Four of these rails frame the front and rear openings of a bench instrument case, so 400 are needed a year. Measured back from the case's outer edge and outwards from the opening's edge, each rail spans 424 mm between two posts and is held at each end by one M3 screw at (14, 3) mm; a 3 mm panel stands from 13 to 16 mm back with its long edge 0.3 mm inside the opening, and a 1.5 mm cover sheet, its inner face 5 mm outside the opening, ends 16.4 mm back and must be held captive without screws. A hand may push the panel into the case with 100 N at mid-length, all of it on one rail, in dry room air.

A constant section that carries a stop, a groove and a screw hole suits extrusion in 6063-T6, and one die serves all four places. The section is 19 mm deep and 8 mm high, stepped down to 4 mm at the outer edge.

A stop 1.8 mm high stands just behind the panel. With about 3,000 mm⁴ against the push, the rail bends 100 x 424³ / (48 x 69,000 x 3,000) = 0.8 mm.

The cover's end lies in a groove 1.9 mm wide and 3 mm deep, which leaves 0.4 mm at its floor. A sloped lip leads the sheet in.

The screw port is 2.5 mm across and tapped M3 for 10 mm at each end. A 1.3 mm slit opens it, so the die needs no core for a closed hollow. The slit faces the panel's edge, which hides it, except on the lower rear rail: there a notch in the panel, 357 mm long and 7 mm high, leaves it in view.

The model, in OpenSCAD:

```openscad
// Cross rail.

$fn = 96;

WIDTH = 432;
HEIGHT = 133;
OPENING = 117;
PANEL_T = 3;
RECESS = 13;
EDGE_R = 0.4;
LIP = 4;
STEP_FOOT = 9.5;
STEP_TOP = 12;
RAIL_D = 19;
// groove for a cover's edge, with its lead-in
LEDGE = 5;
GROOVE_W = 1.9;
GROOVE_D = 3;
RAMP = 1;
// backs a panel's long edge
STOP_H = 1.8;
STOP_T = 1.2;
// screw port and its countersunk screw
PORT = [14, 3];
PORT_D = 2.5;
PORT_SLIT = 1.3;
PORT_TAP = 10;
BLADE = 4;
RAIL_L = WIDTH - 2 * BLADE;
RAIL_H = (HEIGHT - OPENING) / 2;
M3 = 3;
eps = 0.01;

// Rounds the outer corners, then the inner ones.
module round_corners(r) {
    offset(r = -r) offset(delta = r)
        offset(r = r) offset(delta = -r)
            children();
}

module rail_section() {
    seat = RECESS + PANEL_T;
    floor_y = RAIL_D - GROOVE_D;
    difference() {
        round_corners(EDGE_R)
            polygon([
                [0, 0], [seat, 0], [seat, -STOP_H], [seat + STOP_T, -STOP_H],
                [RAIL_D, 0], [RAIL_D, LEDGE - RAMP], [RAIL_D - RAMP, LEDGE],
                [floor_y, LEDGE], [floor_y, LEDGE + GROOVE_W], [RAIL_D, LEDGE + GROOVE_W],
                [RAIL_D, RAIL_H], [STEP_TOP, RAIL_H], [STEP_FOOT, LIP], [0, LIP]
            ]);
        translate(PORT) circle(d = PORT_D);
        translate([PORT.x - PORT_SLIT / 2, -eps]) square([PORT_SLIT, PORT.y + eps]);
    }
}

module rail() {
    difference() {
        rotate([90, 0, 90])
            linear_extrude(RAIL_L, center = true)
                rail_section();
        for (side = [0, 1])
            mirror([side, 0, 0])
                translate([RAIL_L / 2 - PORT_TAP, PORT.x, PORT.y])
                    rotate([0, 90, 0])
                        cylinder(d = M3, h = PORT_TAP + eps);
    }
}

rail();
```
